The last gear of a toy robot's drive turns the wheel axle. Distances are along the axle from the face of its collar.

- Axle: steel, knurled seat 2.4 mm across and 4.8 long, beginning at the 3.2 mm collar. The gear arrives over the 2 mm end of the axle.
- Driving pinion: acetal, 10 teeth, module 0.5, 20 degrees, profile shift +0.3, from −0.2 to 5.6; centres 9.0 mm apart; reduction 2.6 to 1.
- Room: radius 7.15; case floor at −1.0; another gear's parts from 5.6.
- Torque: 21 mN m running at 189 rpm, 100 either way when the toy is pushed and a clutch slips.
- Greased, closed case, room temperature.
- One in each of 100,000 toys a year.

With 100 mN m on it this is the most heavily loaded gear, so it gets all the width the seat offers, 4.8 mm. The pinion pushes with 15.4 N (100 mN m over the gear's 6.5 mm radius), or about 21 MPa at the tooth root with a form factor of 0.3. Nylon takes that and pairs well with the acetal pinion.

The reduction asks for 26 teeth. A shift of −0.3 answers the pinion's +0.3 and keeps the outside to 13.7 mm.

Solid, it would be a thick lump that shrinks unevenly and pulls the teeth out of round. A groove from one side leaves a 1.6 mm web, a 6.4 mm hub and 1.2 mm of rim under the teeth. The bore is 2.37 mm, a light press for the knurl to bite, and passes the axle's thinner end freely. A chamfer leads it onto the seat, and the collar stops it.

The model, in CadQuery:

```python
"""Axle gear."""

import math
import cadquery as cq

THIN = 1.6
DRAFT = 0.6
CHAMFER = 0.3
GEAR_SEAT_D = 2.4
MODULE = 0.5
MOTOR_PINION = 12
AXLE_WHEEL = 26
SHIFT = 0.3
BACKLASH = 0.08
ROOT_FILLET = 0.15
AXLE_GEAR_WIDE = 4.8
PRESS = 0.03


def teeth(count):
    """Involute teeth of 20 degrees with rounded roots; pinions are shifted out and topped, wheels shifted in, and the first tooth points along x."""
    (shift, addendum), pressure = (SHIFT, 0.9) if count <= MOTOR_PINION else (-SHIFT, 1), math.radians(20)
    pitch = MODULE * count / 2
    base, tip, root = pitch * math.cos(pressure), pitch + MODULE * (addendum + shift), pitch + MODULE * (shift - 1.25)
    involute = lambda a: math.tan(a) - a
    half = lambda r: (MODULE * (math.pi / 2 + 2 * shift * math.tan(pressure)) - BACKLASH / 2) / (2 * pitch) + involute(pressure) - involute(math.acos(min(base / r, 1)))
    at = lambda r, a: (r * math.cos(a), r * math.sin(a))
    radii = [base + (tip - base) * (k / 4) ** 1.5 for k in range(5)]
    step = math.tau / count
    profile = cq.Workplane("XY").moveTo(*at(root, -half(root)))
    for k in range(count):
        middle = k * step
        profile = (
            profile.lineTo(*at(base, middle - half(base)))
            .spline([at(r, middle - half(r)) for r in radii[1:]], includeCurrent=True)
            .threePointArc(at(tip, middle), at(tip, middle + half(tip)))
            .spline([at(r, middle + half(r)) for r in reversed(radii[:-1])], includeCurrent=True)
            .lineTo(*at(root, middle + half(root)))
            .threePointArc(at(root, middle + step / 2), at(root, middle + step - half(root)))
        )
    outline = cq.Face.makeFromWires(profile.close().val())
    return outline.fillet2D(ROOT_FILLET, [corner for corner in outline.Vertices() if math.hypot(corner.X, corner.Y) < root + 0.01])


gear = cq.Workplane(obj=cq.Solid.extrudeLinear(teeth(AXLE_WHEEL), cq.Vector(0, 0, AXLE_GEAR_WIDE)))

# cored between hub and rim
slope = (AXLE_GEAR_WIDE - THIN) * math.tan(math.radians(DRAFT))
core = (
    cq.Workplane("XZ")
    .polyline([
        (6.4 / 2, AXLE_GEAR_WIDE),
        (9 / 2, AXLE_GEAR_WIDE),
        (9 / 2 - slope, THIN),
        (6.4 / 2 + slope, THIN),
    ])
    .close()
    .revolve(360, (0, 0, 0), (0, 1, 0))
)

bore_d = GEAR_SEAT_D - PRESS
result = (
    gear.cut(core)
    .faces("<Z")
    .workplane(origin=(0, 0, 0))
    .cskHole(bore_d, bore_d + 2 * CHAMFER, 90)
)
```
